Pressing this button frees the front door of a breaker module. It sits at the top of the case and must be easy to spot.

1. Axes: x from the middle, y rearward, z up. Travel is 3 mm down.
2. The case's front wall has its outer face at y = -15. The inner roof that limits upward travel is at z = 199.1; the inside is 54.6 wide. The wall is 2.2 thick. Wall and roof are open for the button over a width of 44, from z = 197.8 up and back to y = -8.
3. Two door catches, x = ±16 to ±21.5, have lower edges at z = 202.4 and front faces at y = -7.9. Hold them at rest, free them within the stroke, and let the closing door push past.
4. The door's opening leaves 1 mm round a head 31 wide.
5. A coil spring, 5.5 outside and 4.3 inside, stands on z = 185.5 at y = -6.5 and pushes with 5 to 11 N.
6. Guide slots: 18.1 x 2.0 at z = 185.5 and 17.6 x 1.5 at z = 157, centred on y = -11.2.
7. Make 20,000 a year, flame-retardant.

Hooks, guide and finger pad move together, so they are one piece, moulded in red PC V0 and drawn upward.

The head reaches over the case's front wall to a deck inside. The deck is 54.2 wide and 2.1 thick, and stops under the roof. Hooks at its sides rise to z = 204.2, which gives 204.2 - 202.4 = 1.8 mm of hold, well inside the 3 mm stroke. Their front edges are bevelled so that the closing door can press them down.

A push on one end of the wide head would tilt it. An 18 wide, 42 long tongue therefore runs in both slots, 28.5 apart; it tapers with its draft, as the slots do.

A 3.8 post keeps the spring in line. It is 7.5 long and still clears the spring's seat by 1 mm when pressed. The ends of the front lip slope in by 25°, so that the lowered head passes the corners of the door's opening.

The part in CadQuery (millimetres):

```python
"""Release button. Straddles the housing's front wall; its deck carries two hooks and stops under the roof."""

import math
import cadquery as cq

HALF = 29.5
HEIGHT = 206
FRONT = -15
WALL = 2.2
DRAFT = 1
INNER = HALF - WALL
EAR_Z = 201.3
BORE_DRAFT = 0.5
BUTTON_HALF = 15.5
BUTTON_Y = (-22.6, -8.2)
BUTTON_Z = 201
LIP_L, LIP_SLOPE = 3.3, 25  # the ends of its lip slope in, and clear the door when it is pressed
DECK_Y, DECK_Z, HOOK_X, HOOK_Z = (-12.2, -3.7), (197, EAR_Z - WALL), 21.5, 204.2
SPRING_Y = -6.5
SPRING_D = 5.5
SPRING_WIRE = 0.6
TONGUE_HALF, TONGUE_T, GUIDE_Z = 9, 2, 157  # runs in slots of the spring's shelf and of a rib below


def at_y(y):
    """Sketches are (x, z), and its normal points to the front."""
    return cq.Workplane("XZ", origin=(0, y, 0))


def span(z, x0, x1, y0, y1, radius=0):
    """A rectangle between bounds, at height z."""
    sketch = cq.Sketch().rect(x1 - x0, y1 - y0)
    if radius:
        sketch = sketch.vertices().fillet(radius)
    return cq.Workplane("XY", origin=((x0 + x1) / 2, (y0 + y1) / 2, z)).placeSketch(sketch)


def lean(length, angle=DRAFT):
    return length * math.tan(math.radians(angle))


def button_outline():
    half = BUTTON_HALF
    upper = (
        at_y(0)
        .polyline([(-half, BUTTON_Z + 1.5), (half, BUTTON_Z + 1.5), (half - 0.2, HEIGHT + 7), (0.2 - half, HEIGHT + 7)])
        .close()
        .extrude(30)
    )
    return at_y(0).center(0, BUTTON_Z + 1.5).ellipse(half, 7).extrude(30).union(upper)


def lip_reliefs():
    top, low = HEIGHT - 1, BUTTON_Z - 1
    return (
        at_y(BUTTON_Y[0])
        .polyline([(BUTTON_HALF, top), (BUTTON_HALF - lean(top - low, LIP_SLOPE), low), (BUTTON_HALF + 1, low)])
        .close()
        .extrude(-LIP_L)
        .mirror("YZ", union=True)
    )


(front, rear), (deck_front, deck_rear) = BUTTON_Y, DECK_Y

hook_front = deck_front + lean(HOOK_Z - DECK_Z[1])
ramp = (  # ramp for the closing door
    cq.Workplane("YZ")
    .polyline([(hook_front + 3, HOOK_Z), (hook_front - lean(2.2), HOOK_Z - 2.2),
               (deck_front - 1, HOOK_Z - 2.2), (deck_front - 1, HOOK_Z)])
    .close()
    .extrude(HOOK_X + 1, both=True)
)
hooks = (
    span(DECK_Z[1], -HOOK_X, HOOK_X, deck_front, rear)
    .extrude(HOOK_Z - DECK_Z[1], taper=DRAFT)
    .cut(ramp)
)

# head and sloping chin
head = (
    cq.Workplane("YZ")
    .polyline([(front + 0.1, HEIGHT), (front, BUTTON_Z + 1.5), (front + 2.2, BUTTON_Z + 1.3), (FRONT - 2.6, BUTTON_Z - 2.8),
               (FRONT - 2.3, 194), (FRONT - 0.35, 194), (FRONT - 0.2, BUTTON_Z),
               (rear - lean(BUTTON_Z - DECK_Z[1]), BUTTON_Z), (rear - lean(HEIGHT - DECK_Z[1]), HEIGHT)])
    .close()
    .extrude(BUTTON_HALF + 1, both=True)
    .intersect(button_outline())
    .cut(lip_reliefs())
)
deck = span(DECK_Z[0], 0.2 - INNER, INNER - 0.2, deck_front, deck_rear).extrude(DECK_Z[1] - DECK_Z[0])
finger_pocket = (
    span(HEIGHT, 2 - BUTTON_HALF, BUTTON_HALF - 2, front + 2.4, rear - 3.5, 0.8)
    .extrude(-2.8, taper=5)
)
guide_tongue = (
    span(DECK_Z[0], -TONGUE_HALF, TONGUE_HALF, deck_front, deck_front + TONGUE_T)
    .extrude(GUIDE_Z - 2 - DECK_Z[0], taper=BORE_DRAFT)
)
spring_pin = (
    cq.Workplane("XY", origin=(0, SPRING_Y, DECK_Z[0]))
    .circle((SPRING_D - 2 * SPRING_WIRE - 0.5) / 2)
    .extrude(-7.5, taper=2)
)

result = head.union(deck).union(hooks).cut(finger_pocket).union(guide_tongue).union(spring_pin)
```
